A piston distributor sends way oil to the cross slide of a lathe. It hangs at the slide's uphill end, but its screws lie above the slide's top, where there is nothing to hold them. This part fills that gap. Datum: the top edge of the slide's end face, at the distributor's middle.

- Distributor: flat back in the plane of the end face, from 1 to 30 mm above the edge. M6 screws 44 mm to each side, 23 mm up. Its ears span 101 mm.
- Slide: two M6 threads in the top, 28 mm to each side, 9 mm in from the end.
- Oil tubes run down the end face, which must stay free.
- Load: 0.4 kg, on a slide that reverses at up to 24 m/min.
- Oil mist and coolant.
- 300 a year.

The load is only 0.4 kg, so the screws decide the sizes. A plain block is enough: a sawn length of bright C45 flat bar, drilled, tapped and blackened against coolant.

It stands on the slide's top with its back flush with the end face, and nothing hangs below the edge, where the tubes run. At 116 mm wide and 35 mm high it backs the whole distributor, ears included.

Two M6 screws go down through it into the slide. Their heads are sunk 7 mm, just under the top. The counterbores are 11 mm wide, and in 18 mm of thickness they leave 3.5 mm on each side.

The distributor's two M6 threads enter from the back, 10 mm deep. With the drill's point they end 13.5 mm in, so the front stays closed. They lie 16 mm beside the upright screws and 5 mm below the floor of their counterbores, which keeps 8.6 mm of steel between thread and counterbore.

The part in build123d (millimetres):

```python
"""Upstand. Carries the oil distributor at the slide's rear end"""

from build123d import *

PITCH = {5: 0.8, 6: 1, 8: 1.25, 10: 1.5, 12: 1.75, 16: 2, 20: 2.5}
CORE = {5: 4.2, 6: 5, 8: 6.8, 10: 8.5, 12: 10.2, 16: 14, 20: 17.5}
CLEAR = {5: 5.5, 6: 6.6, 8: 9, 10: 11, 12: 13.5, 16: 17.5}
COUNTERBORE = {5: 10, 6: 11, 8: 14.5, 10: 17.5, 12: 20}
SLIDE_V = (-95, 290)
SLIDE_TOP = 245
UPSTAND, UPSTAND_BOLTS, UPSTAND_GRIP = (116, 18, 35), 56, 28
DISTRIBUTOR_BOLTS, DISTRIBUTOR_BOLT_Y = 88, -50
SLIDE_OUTLETS = (45, 218)  # x, n
CUT = Mode.SUBTRACT


def frame(origin, z, x=None):
    return Plane(origin=origin, x_dir=x, z_dir=z).location


def on(place, z):
    """The place z along a frame's axis."""
    return place * Pos(0, 0, z)


def block(x, y, z, radius=0, along=None):
    """A box between the limits x, y and z, with all edges rounded, or those along one axis."""
    with BuildPart() as box:
        with Locations((sum(x) / 2, sum(y) / 2, sum(z) / 2)):
            Box(abs(x[1] - x[0]), abs(y[1] - y[0]), abs(z[1] - z[0]))
        if radius:
            fillet(box.edges().filter_by(along) if along else box.edges(), radius)
    return box.part


def outline(points, radius=0):
    """A polygon; a third number after a corner is its own radius."""
    with BuildSketch() as shape:
        Polygon(*[p[:2] for p in points], align=None)
        for p in points:
            if r := p[2] if len(p) > 2 else radius:
                fillet(shape.vertices().sort_by_distance((*p[:2], 0))[0], r)
    return shape.sketch


def turned(points):
    """A profile of radius and z, revolved about z."""
    with BuildPart() as body:
        with BuildSketch(Plane.XZ):
            add(outline(points))
        revolve(axis=Axis.Z)
    return body.part


def round_bar(diameter, z0, z1, mode=Mode.ADD):
    with Locations((0, 0, (z0 + z1) / 2)):
        Cylinder(diameter / 2, abs(z1 - z0), mode=mode)


def bore(diameter, z0, z1):
    round_bar(diameter, z0, z1, CUT)


def tapped(places, d, depth, core=None, run_out=None):
    """Blind threads down -z of each place, with the core hole and the drill's point below them."""
    r, end = (core or CORE[d]) / 2, depth + (run_out or 2 * PITCH[d])
    tool = turned([(0, 0), (d / 2, 0), (d / 2, -depth), (r, -depth), (r, -end), (0, -end - 0.6 * r)])
    with Locations(*places):
        add(tool, mode=CUT)


def screw_holes(places, d, grip, sunk=0):
    """Clearance holes down -z from where the heads bear, and counterbores above."""
    with Locations(*places):
        bore(CLEAR[d], -grip, 0)
        if sunk:
            bore(COUNTERBORE[d], 0, sunk)


DISTRIBUTOR_ON_SLIDE = frame((SLIDE_OUTLETS[0], SLIDE_V[0], SLIDE_OUTLETS[1]), (0, -1, 0), (-1, 0, 0))


def distributor_bolts(place, z=0):
    return [place * Pos(side * DISTRIBUTOR_BOLTS / 2, DISTRIBUTOR_BOLT_Y, z) for side in (-1, 1)]


UPSTAND_ON_SLIDE = Pos(SLIDE_OUTLETS[0], SLIDE_V[0], SLIDE_TOP)
UPSTAND_SEATS = [Pos(side * UPSTAND_BOLTS / 2, UPSTAND[1] / 2) for side in (-1, 1)]
UPSTAND_THREADS = (distributor_bolts(UPSTAND_ON_SLIDE.inverse() * DISTRIBUTOR_ON_SLIDE), 6, 10)

width, thick, height = UPSTAND
with BuildPart() as upstand:
    add(block((-width / 2, width / 2), (0, thick), (0, height)))
    screw_holes([on(seat, UPSTAND_GRIP) for seat in UPSTAND_SEATS], 6, UPSTAND_GRIP, height)
    tapped(*UPSTAND_THREADS)

result = upstand.part
```
